The lower half of a fibre cassette carries six adapters, a cable anchor and twelve 0.9 mm tubes, and must hold the cassette in a 106 mm bay against a 100 N rearward pull yet release under 20 N per finger. From the front edge's middle on the seam (y rearward, z up), panel lugs face forward at y 42, 103.6 mm apart; 12.9 × 9.4 mm adapters sit every 16.25 mm, with 4 mm long flanges centred on y 11.55, reaching z ±6.2 and notched 1.6 mm wide below; the anchor's 12 mm hexagon, 4 mm long, bears rearward at y 114.2 on a 7.5 mm shank. The cover's roof is at z 8.8, its 4.6 mm posts end at z −6.4 at (±32.5, 28.5) and (±8.2, 102.5) and take 2.2 mm screws with 4.2 mm heads from below, its 1.4 mm side skirts reach down to z −9.2 from y 21.2 to 35 within x ±48.6, and its seven 3 mm hooks, 16.25 mm apart, catch at z −7; tubes bend no tighter than 15 mm and store 46 mm each, and 20,000 V-0 pieces are needed yearly.

Latching, locating and fibre storage all fall to this piece, so I mould it in one from PC-ABS V0, tough enough for spring arms.

Each arm is 2.6 × 9.2 mm and 20.7 mm long to its square shoulder. Bending it 1.2 mm past a lug strains the root about 1.5 × 2.6 × 1.2 / 20.7² = 1.1%. The floor is left out under the arms, so the mould opens straight. A fence behind each finger pad limits its travel.

Ribs either side of the adapter flanges take the plugging force, and 1.1 mm keys enter the notches. The neck's end wall takes the hexagon's pull, with cheeks 0.2 mm off its flats against twist.

The tubes lie loosely round a ring of 15 mm radius, 18 mm high, which ends 0.2 mm below the roof so that no turn escapes. Hook windows and screw recesses open downward, again for a straight pull.

CAD program (CadQuery, mm):

```python
"""Base. Lower shell: the tray in which the fibres fan out, with the two panel latches."""

from math import cos, radians, sin, tan
import cadquery as cq

WIDTH, LENGTH = 106, 116
HEIGHT = 22
SEAM = HEIGHT / 2
WALL, RIB, EDGE_R, ROOT_R, PLAY = 1.6, 1.1, 1, 0.5, 0.2
DRAFT, FINE_DRAFT = 1, 0.5
CORNER_X, CORNER_Y = 50, 3.5
RAIL_END, RAIL_STEP = 41.7, 3.7
SHOULDER_ANGLE, SHOULDER_TOP, SHOULDER_END, SHOULDER_R = 40, 81.5, 54.8, 28
NECK_W, NECK_R = 27, 2.5
GUARD_X, GUARD_Y, GUARD_T = 48, 52.8, 1.8
FINGER_X = 46  # between floor and roof the guard is cut back to here
CROWN_H = 0.6
ROOF = HEIGHT - CROWN_H - SEAM  # base and cover are measured from the seam
CEILING, FLOOR = ROOF - WALL, WALL - SEAM
CATCH_H, CATCH_FACE, RAMP_L, PAD_END = 1.3, 2.2, 10, 51.3
ARM_ROOT, ARM_KNEE, ARM_T, ARM_H, PAD_T, PAD_TOP = 21, 38.7, 2.6, 9.2, 1.6, 8
BAY_KNEE, BAY_X, FENCE_X, FENCE_Y, FENCE_KNEE, FENCE_T = 25.5, 41.3, 46.2, 33.5, 42.5, 1.1
SIDE_X = WIDTH / 2 - CATCH_H
HOOK_W = 3
BARB_Z = -7
CLEAR_D = 2.6
RECESS_D = 4.8
SCREW_Y, NECK_X, NECK_Y, POST_D, SOCKET_D = 28.5, 8.2, 102.5, 4.6, 7.8
HEAD_Z, POST_Z, SOCKET_Z, SOCKET_LEAD = -8.2, -6.4, -4.4, 0.5  # seats of the screw's head and of the cover's post, rim of the socket
HORN_R, GUIDE_ANGLES, GUIDE_TOP, PIN_XS, PIN_W = 30, (3, 40), 6, (24, 31, 38), 1.6
BEND_R, HUB_Y, HUB_T = 15, 63, 0.9
ADAPTERS, PITCH, PROUD = 6, 16.25, 1.8
HALF_L = 13.35
SEAT_W = 13.2
SEAT_H = 9.5
FLANGE_L = 2
OPTICAL_Y = HALF_L - PROUD
ADAPTER_XS = [(i - (ADAPTERS - 1) / 2) * PITCH for i in range(ADAPTERS)]
COMB_Y = FLANGE_L + PLAY + RIB / 2  # from the optical plane
SEAT_X = ADAPTER_XS[-1] + SEAT_W / 2
SCREWS = [(side * x, y) for x, y in ((2 * PITCH, SCREW_Y), (NECK_X, NECK_Y)) for side in (-1, 1)]
ANCHOR_D, ANCHOR_BORE, HEX_AF, HEX_L, NOSE_L, BREAK = 7.5, 5, 12, 4, 9, 0.3
HEX_Y = LENGTH - WALL - PLAY  # the face that takes the pull
NOSE_Z = -HEX_L - NOSE_L
FAN_Y = HEX_Y + NOSE_Z + BREAK  # where the tubes leave the potting
HORN_X = ANCHOR_BORE / 2 + HORN_R
LEAN = tan(radians(DRAFT))


def drafted(plan, height, taper):
    """Solids on the outlines of a plan, up or down, that narrow by the taper (or widen, if negative) and keep sharp corners."""
    grow = -abs(height) * tan(radians(taper))
    solids = []
    for wire in plan.vals():
        end = wire.offset2D(grow, "intersection")[0].moved(cq.Location((0, 0, height)))
        solids.append(cq.Solid.makeLoft([wire, end]))
    return cq.Workplane().newObject(solids)


def screw_cones(bottom, top, z, height):
    """An upright cone at each of the screws."""
    return cq.Workplane().newObject([cq.Solid.makeCone(bottom, top, height, cq.Vector(x, y, z)) for x, y in SCREWS])


def shoulder(x=None, y=None):
    """The point of the right shoulder's slope that has this x or this y."""
    slope = tan(radians(SHOULDER_ANGLE))
    return (x, SHOULDER_TOP - (x - NECK_W / 2) * slope) if y is None else (NECK_W / 2 + (SHOULDER_TOP - y) / slope, y)


def both_sides(points):
    return points + [(-x, y) for x, y in reversed(points) if x]


def funnel(side):
    """A plan that runs up the given side to the shoulder, and on round the neck."""
    points = both_sides([*side, (NECK_W / 2, SHOULDER_TOP), (NECK_W / 2, LENGTH)])
    return (
        cq.Sketch()
        .polygon([*points, points[0]])
        .vertices(">>Y[-2]")
        .fillet(SHOULDER_R)
        .reset()
        .vertices(">Y")
        .fillet(NECK_R)
        .reset()
    )


def outer_plan():
    return funnel([(CORNER_X, 0), (WIDTH / 2, CORNER_Y), (WIDTH / 2, RAIL_END), (WIDTH / 2 - RAIL_STEP, RAIL_END), shoulder(y=SHOULDER_END)])


def bay_side(wall):
    """The side of the tray behind the right latch, if its wall is so thick, from the arm's root to the shoulder."""
    grow = wall - FENCE_T
    return [(SIDE_X, ARM_ROOT), (SEAT_X + wall, ARM_ROOT), (SEAT_X + wall, BAY_KNEE), (FENCE_X + grow, FENCE_Y), (FENCE_X + grow, FENCE_KNEE), shoulder(x=BAY_X + grow)]


def inner_plan():
    wall = funnel([(SIDE_X, 0), *bay_side(WALL)]).wires().val()
    return cq.Workplane().add(wall.offset2D(-WALL, "intersection")[0]).toPending()


def bay_plan():
    """The room beside the right wall in which the latch swings, as far as the guard."""
    *side, (x, y) = bay_side(FENCE_T)
    end = FENCE_X + (x - FENCE_X) * (GUARD_Y - FENCE_KNEE) / (y - FENCE_KNEE)
    return cq.Workplane().polyline([(SIDE_X, 0), (WIDTH, 0), (WIDTH, GUARD_Y + 2), (end, GUARD_Y), *reversed(side)]).close()


def guard_bar(height):
    """The drafted rib across the shell whose ends are the guards."""
    return cq.Workplane().moveTo(0, GUARD_Y + GUARD_T / 2).rect(2 * GUARD_X, GUARD_T).extrude(height - EDGE_R, taper=DRAFT)


def guards(height):
    """Ears behind the latches' tips, in a half shell that stands up from its seam; between them a fingertip reaches the pad."""
    top = height - EDGE_R - WALL
    finger = (
        cq.Workplane("XZ")
        .polyline([(FINGER_X, 0), (WIDTH, 0), (WIDTH, top), (FINGER_X + top * LEAN, top)])
        .close()
        .extrude(-LENGTH)
    )
    return guard_bar(height).cut(finger).cut(finger.mirror("YZ"))


def notches():
    """Seats of the adapters and the anchor, in a half shell that stands up from its seam."""
    seat = cq.Sketch().push([(x, SEAT_H / 4) for x in ADAPTER_XS]).trapezoid(SEAT_W, SEAT_H / 2, 90 - DRAFT).reset()
    anchor = cq.Workplane("XZ", origin=(0, LENGTH, 0)).circle((ANCHOR_D + PLAY) / 2).extrude(WALL + HEX_L + NOSE_L)
    return cq.Workplane("XZ").placeSketch(seat).extrude(-ARM_ROOT).union(anchor)


def half_shell(height):
    """What base and cover share, standing up from the seam: walls, plate, guards, adapter combs and anchor pocket."""
    shell = cq.Workplane().placeSketch(outer_plan()).extrude(height, taper=DRAFT).faces(">Z").edges().fillet(EDGE_R)
    cavity = inner_plan().extrude(height - WALL, taper=DRAFT).faces(">Z").edges().fillet(ROOT_R)
    shell = shell.union(guards(height)).cut(cavity)
    # combs either side of the adapters' flanges and at their rear, then the anchor's pocket and cradle
    pocket_x = HEX_AF / 2 + PLAY + RIB / 2
    for points, width, depth in (
        ([(0, OPTICAL_Y - COMB_Y), (0, OPTICAL_Y + COMB_Y), (0, ARM_ROOT - WALL + RIB / 2)], 2 * SIDE_X - WALL, RIB),
        ([(0, HEX_Y - HEX_L - PLAY - RIB / 2), (0, NECK_Y)], NECK_W - WALL, RIB),
        ([(-pocket_x, HEX_Y - HEX_L / 2), (pocket_x, HEX_Y - HEX_L / 2)], RIB, HEX_L + RIB),
    ):
        ribs = cq.Workplane().pushPoints(points).rect(width, depth)
        shell = shell.union(drafted(ribs, height - WALL / 2, -FINE_DRAFT))
    return shell.cut(notches())


def latch_arm():
    """The right panel latch: spring arm, ramp, square catch and finger pad."""
    back, heel, toe = SIDE_X - ARM_T, WIDTH / 2 - CATCH_FACE, GUARD_X - PAD_T
    plan = (
        cq.Workplane()
        .polyline([
            (back - ROOT_R, ARM_ROOT - ROOT_R), (SIDE_X, ARM_ROOT - ROOT_R), (SIDE_X, RAIL_END - RAMP_L), (WIDTH / 2, RAIL_END - 1), (WIDTH / 2, RAIL_END),
            (heel, RAIL_END), (GUARD_X, PAD_END - 1), (GUARD_X, PAD_END), (toe + 0.3, PAD_END), (toe, PAD_END - 0.8), (back, ARM_KNEE),
            (back, ARM_ROOT + 2 * ROOT_R),
        ])
        .close()
    )
    lower = drafted(plan, -ARM_H, FINE_DRAFT)
    upper = plan.extrude(PAD_TOP, taper=FINE_DRAFT)
    # the springing length stays below the seam, so that it bends evenly
    relief = (
        cq.Workplane("YZ")
        .polyline([(0, 0), (RAIL_END - RAMP_L, 0), (RAIL_END - RAMP_L + SEAM, SEAM), (0, SEAM)])
        .close()
        .extrude(WIDTH)
    )
    return upper.union(lower).cut(relief)


def underside_openings():
    """Windows for the cover's barbs, and the recesses and holes of the screws, all open downward."""
    depth = SEAM + BARB_Z + PLAY / 2
    windows = (
        cq.Workplane("XY", origin=(0, WALL / 2, -SEAM))
        .rarray(PITCH, 1, ADAPTERS + 1, 1)
        .rect(HOOK_W + 2 * PLAY, WALL + 4 * PLAY)
        .extrude(depth, taper=DRAFT)
    )
    corners = (  # the outer two run out at the corners
        cq.Workplane("XY", origin=(0, WALL / 2, -SEAM))
        .rarray(2 * SIDE_X, 1, 2, 1)
        .rect(2 * HOOK_W, WALL + 4 * PLAY)
        .extrude(depth, taper=DRAFT)
    )
    recesses = cq.Workplane("XY", origin=(0, 0, -SEAM)).pushPoints(SCREWS).circle(RECESS_D / 2).extrude(SEAM + HEAD_Z)
    holes = cq.Workplane("XY", origin=(0, 0, -SEAM)).pushPoints(SCREWS).circle(CLEAR_D / 2).extrude(SEAM + POST_Z)
    return windows.union(corners).union(recesses).union(holes)


def horn_point(radius, angle):
    """A point of the right horn, by its angle from the anchor's nose."""
    return (HORN_X - radius * cos(radians(angle)), FAN_Y - radius * sin(radians(angle)))


def fibre_guides():
    """A horn at the anchor's nose, pins up the shoulders that keep the tubes off the seam while the cover goes on, and the hub of the stored turns."""
    start, end = GUIDE_ANGLES
    middle, back_r = (start + end) / 2, HORN_R - RIB
    horn = (
        cq.Workplane("XY", origin=(0, 0, GUIDE_TOP))
        .moveTo(*horn_point(HORN_R, start))
        .threePointArc(horn_point(HORN_R, middle), horn_point(HORN_R, end))
        .tangentArcPoint(horn_point(back_r, end), relative=False)
        .threePointArc(horn_point(back_r, middle), horn_point(back_r, start))
        .tangentArcPoint(horn_point(HORN_R, start), relative=False)
        .close()
    )
    pins = [
        cq.Location((*shoulder(x=pin), 0), (0, 0, 1), -SHOULDER_ANGLE) * cq.Location((0, -WALL - PLAY / 2 - RIB, 0))
        for pin in PIN_XS
    ]
    tips = cq.Workplane().pushPoints(pins).rect(PIN_W, RIB, centered=(True, False)).extrude(GUIDE_TOP, taper=FINE_DRAFT)
    feet = cq.Workplane().pushPoints(pins).rect(PIN_W, RIB + 2 * PLAY, centered=(True, False))
    guides = (
        drafted(horn, FLOOR - GUIDE_TOP - PLAY, -FINE_DRAFT)
        .union(tips)
        .union(drafted(feet, FLOOR - PLAY, -FINE_DRAFT))
        .mirror("YZ", union=True)
    )
    # it runs up to the cover's roof, so that no turn slips over it
    rise = CEILING - PLAY - FLOOR
    hub = (
        cq.Workplane("XZ", origin=(0, HUB_Y, FLOOR))
        .polyline([(BEND_R - HUB_T - rise * LEAN, 0), (BEND_R + rise * LEAN, 0), (BEND_R, rise), (BEND_R - HUB_T, rise)])
        .close()
        .revolve(360, (0, 0, 0), (0, 1, 0))
    )
    return guides.union(hub)


bay, arm = bay_plan(), latch_arm()
bays = drafted(bay, SEAM, -FINE_DRAFT).mirror("YZ", union=True)
skirt_room = (  # room for the cover's skirts
    cq.Workplane()
    .moveTo(0, (ARM_ROOT + FENCE_Y) / 2)
    .rect(WIDTH, FENCE_Y - ARM_ROOT)
    .extrude(-FLOOR, taper=FINE_DRAFT)
)
base = half_shell(SEAM).cut(bays).cut(skirt_room).mirror("XY")
base = base.union(arm).union(arm.mirror("YZ"))

# the wall is as thick as the arm as far as the next comb
thick_x, thick_y = SIDE_X - ARM_T + WALL / 2, OPTICAL_Y + COMB_Y
thick_walls = (
    cq.Workplane()
    .pushPoints([(-thick_x, thick_y), (thick_x, thick_y)])
    .rect(WALL, ARM_ROOT - RIB - thick_y, centered=(True, False))
)
base = base.union(drafted(thick_walls, FLOOR - PLAY, -FINE_DRAFT))

# beside the outer tubes the walls run on up to the cover's roof as fences, which also stop the latches
fence = (
    cq.Sketch()
    .push([(WIDTH / 4, (FENCE_Y + GUARD_Y - PLAY) / 2)])
    .rect(WIDTH / 2, GUARD_Y - FENCE_Y - PLAY)
    .reset()
    .face(bay.val(), mode="s")
    .face(inner_plan().val(), mode="s")
)
base = base.union(cq.Workplane().placeSketch(fence).extrude(CEILING - PLAY, taper=FINE_DRAFT).mirror("YZ", union=True))
base = base.union(fibre_guides())

# keys take the adapters one way up only
keys = (
    cq.Workplane("XY", origin=(0, OPTICAL_Y, -SEAT_H / 2))
    .pushPoints([(x, 0) for x in ADAPTER_XS])
    .rect(RIB, 2 * COMB_Y)
)
base = base.union(drafted(keys, FLOOR + SEAT_H / 2, -FINE_DRAFT))

# sockets that locate the cover's posts
seat = (POST_D + PLAY) / 2
base = (
    base.union(screw_cones(SOCKET_D / 2 + (SOCKET_Z - FLOOR) * LEAN, SOCKET_D / 2, FLOOR, SOCKET_Z - FLOOR))
    .cut(screw_cones(seat, seat - POST_Z * LEAN, POST_Z, -POST_Z))
    .cut(screw_cones(seat - SOCKET_LEAD, seat + SOCKET_LEAD, POST_Z, SOCKET_Z - POST_Z))
    # the lead-in's mouth runs on up through the cradle rib
    .cut(screw_cones(seat + SOCKET_LEAD, seat + SOCKET_LEAD - SOCKET_Z * LEAN, SOCKET_Z, -SOCKET_Z))
    .cut(underside_openings())
)

result = base
```
